A card slides into a metal bay, and the gap above its front must be bridged electrically along the card's width. The part sits on the card's upper flange and is wiped by the bay's roof at each insertion, flange rear edge first.

Sizes in mm; datum: the flange's rear edge, at its upper face.

- The flange is 0.8 thick and flat for 67 across.
- It has seven slots, 4.9 wide, at 9.6 pitch about the middle. They run from 7.1 to 9.2 ahead of the datum.
- The bay's roof passes up to 1 above the flange, and may press the part almost flat.
- Below the flange 1.2 is free. Behind its edge 1 is free.
- It must go on by hand without tools, and stay on when the card is drawn out.

Dry indoor air, up to 70 °C. 20,000 a year.

Being pressed almost flat and still springing back decides the thickness. In 0.05 mm strip an arch of 5 mm crown radius is strained only 0.025/5 = 0.5% when flattened. Hard stainless 301 can take that and needs no plating.

The strip is 62 mm long, with 13 arched fingers at 4.8 mm pitch and 0.45 mm slits between them. Free, they stand 1.37 mm above the flange, so they still press when the roof is 1 mm away. A band 1.1 mm wide joins them near the front.

At the back each finger curls round the flange's edge and runs forward beneath it. This smooth slope meets the bay first. At the front every second finger continues down through a slot and ends in a barb that catches 0.3 mm behind the slot's rear edge. To fit the strip, one hooks it round the edge and presses the arch until the seven barbs snap in. It is blanked and then formed on a multi-slide.

The model, in CadQuery:

```python
"""Top spring strip.

Heights count from the flange's upper face. Depths (y) run rearwards, and the flange's rear edge lies at y = 11.
"""

import math

import cadquery as cq

T = 0.8
REAR = 11
STRIP_T, STRIP_PITCH, STRIP_SLIT, TOP_FINGERS, TOP_HOOKS = 0.05, 4.8, 0.45, 13, 7
STRIP_BAND, STRIP_CROWN, STRIP_BARB = (3.9, 5), 5, 0.3  # pressed flat, the crown is strained 0.5%
SLOT_YS = (1.8, 3.9)
UNDER = -T - STRIP_T / 2
STRIP_LINE = [(SLOT_YS[1] + STRIP_BARB, -1.1), (3.25, -0.34, 0.2), (8.1, 2.4, STRIP_CROWN), (12, UNDER, 0.3), (8.5, UNDER)]


def bent(line, t):
    """Sheet of thickness t seen edge-on."""
    points = [cq.Vector(p[0], p[1]) for p in line]
    runs = [(b - a).normalized() for a, b in zip(points, points[1:])]

    # ends of the straight runs, each with its direction
    stops = [(points[0], runs[0])]
    for p, corner, before, after in zip(line[1:-1], points[1:-1], runs, runs[1:]):
        reach = (p[2] + t / 2) * math.tan(before.getAngle(after) / 2)
        stops += [(corner - before * reach, before), (corner + after * reach, after)]
    stops.append((points[-1], runs[-1]))

    left = [(p.x - d.y * t / 2, p.y + d.x * t / 2) for p, d in stops]
    right = [(p.x + d.y * t / 2, p.y - d.x * t / 2) for p, d in stops]

    edge_on = cq.Workplane("YZ").moveTo(*right[0])
    for side in (left, right[::-1]):
        for n, point in enumerate(side):
            if n > 0 and n % 2 == 0:
                edge_on = edge_on.tangentArcPoint(point, relative=False)
            else:
                edge_on = edge_on.lineTo(*point)
    return edge_on.close()


def box_row(count, pitch, width, ys, zs):
    return (
        cq.Workplane("XY", origin=(0, ys[0], zs[0]))
        .rarray(pitch, 1, count, 1)
        .box(width, ys[1] - ys[0], zs[1] - zs[0], centered=(True, False, False))
    )


fingers = TOP_FINGERS
hooks = TOP_HOOKS
gap = STRIP_PITCH + STRIP_SLIT

strip = (
    bent(STRIP_LINE, STRIP_T)
    .extrude((fingers * STRIP_PITCH - STRIP_SLIT) / 2, both=True)
    .cut(box_row(fingers - 1, STRIP_PITCH, STRIP_SLIT, (STRIP_BAND[1], REAR + 2), (-2, 3)))
    .cut(box_row(hooks - 1, 2 * STRIP_PITCH, gap, (0, STRIP_BAND[0]), (-2, 3)))
    .cut(box_row(hooks - 1, 2 * STRIP_PITCH, gap, (0, STRIP_BAND[1]), (-2, -T / 2)))
)

result = strip
```
